This pinion takes the torque of a servo motor, 4.8 N m rated and 14.4 N m at peak, to a large gear in a robot's turret at up to 3,030 rpm. All lengths run from the motor's flange. The shaft is 19 mm across, with a 22 mm shoulder at 7 mm, its end at 55 mm, an M6 thread in that end and a 6 mm parallel key from 12 to 52 mm. The gear has 65 teeth of module 2 and 20°, 84 mm away, and its teeth lie between 39 and 57 mm. Round the pinion there is a greased room 52 mm across. The pair should have 0.2 mm of backlash. We build 1,000 a year.

The centres leave 84 - 65 = 19 teeth, enough to avoid undercut at 20°. The tips are 42 mm across and clear the room by 5 mm all round.

The teeth sit at the far end of a 50 mm sleeve that starts at the shaft's shoulder. They are 20 mm wide; the 2 mm more than the gear's lie toward the motor, so a gear that sits a little nearer to it keeps its full contact. The sleeve ends 2 mm past the shaft, so a washer and screw in the shaft's end clamp it against the shoulder, and the key only has to turn it. At peak the key's side bears less than 20 MPa.

The hub is 32 mm across, just under the 33 mm tooth root, so the hob runs out freely. The broached keyway leaves 3.8 mm of metal under the teeth at its corners. Small teeth at motor speed wear first, so I use 16MnCr5, case hardened, and grind the bore afterwards. The teeth are 0.1 mm thin for backlash.

CAD program (FreeCAD, mm):

```python
"""J1 pinion. z = 0 is its end at the shaft's shoulder, 7 mm from the motor's flange, and z points along the shaft."""

import math
import FreeCAD as App
import Part
from FreeCAD import Vector

LEAD_IN = 0.5  # of a bore


def polar(radius, *angles):
    return [Vector(radius * math.cos(math.radians(a)), radius * math.sin(math.radians(a)), 0) for a in angles]


J1_MOTOR_SHAFT = 19  # across
J1_MOTOR_KEY = 6  # wide
GEAR_MODULE = 2
PINION_TEETH = 19
BACKLASH = 0.1  # off each gear: the pair bears 0.27 of radial error, of which the quench takes 0.13 at most and the two seats 0.02
PINION_WIDTH, PINION_HUB, PINION_LENGTH = 20, 32, 50


def gear_outline(teeth):
    """Involute spur teeth of 20 degrees, the first one on x."""
    pitch = GEAR_MODULE * teeth / 2
    base, root, tip = pitch * math.cos(math.radians(20)), pitch - 1.25 * GEAR_MODULE, pitch + GEAR_MODULE
    involute = lambda r: math.tan(math.acos(base / r)) - math.acos(base / r)
    half = lambda r: math.degrees((math.pi * GEAR_MODULE / 2 - BACKLASH) / (2 * pitch) + involute(pitch) - involute(max(r, base)))
    radii = [max(base, root) + (tip - max(base, root)) * k / 4 for k in range(5)]
    edges = []
    for k in range(teeth):
        middle = 360 * k / teeth
        flanks = [[polar(r, middle + side * half(r))[0] for r in radii] for side in (-1, 1)]
        for side, flank in zip((-1, 1), flanks):
            curve = Part.BSplineCurve()
            curve.interpolate(flank)
            edges.append(curve.toShape())
            if root < base:
                edges.append(Part.LineSegment(polar(root, middle + side * half(root))[0], flank[0]).toShape())
        edges.append(Part.Arc(flanks[0][-1], *polar(tip, middle), flanks[1][-1]).toShape())
        edges.append(Part.Arc(*polar(root, middle + half(root), middle + 180 / teeth, middle + 360 / teeth - half(root))).toShape())
    return Part.Face(Part.Wire(Part.sortEdges(edges)[0]))


def keyway_reach(shaft, key):
    return shaft / 2 + 0.4 * key + 0.4


def keyed_bore(shaft, key, z0, z1):
    """A motor's shaft and its DIN 6885 keyway, to take out of a piece."""
    return [
        Part.makeCylinder(shaft / 2, z1 - z0, Vector(0, 0, z0)),
        Part.makeBox(keyway_reach(shaft, key), key, z1 - z0, Vector(0, -key / 2, z0)),
    ]


pinion = Part.makeCylinder(PINION_HUB / 2, PINION_LENGTH)
gear = gear_outline(PINION_TEETH).extrude(Vector(0, 0, PINION_WIDTH))
gear.translate(Vector(0, 0, PINION_LENGTH - PINION_WIDTH))
pinion = pinion.fuse(gear).removeSplitter()
pinion = pinion.cut(Part.makeCone(J1_MOTOR_SHAFT / 2 + LEAD_IN, J1_MOTOR_SHAFT / 2, LEAD_IN))
for tool in keyed_bore(J1_MOTOR_SHAFT, J1_MOTOR_KEY, 0, PINION_LENGTH):
    pinion = pinion.cut(tool)

result = pinion.removeSplitter()
Part.show(result)
```
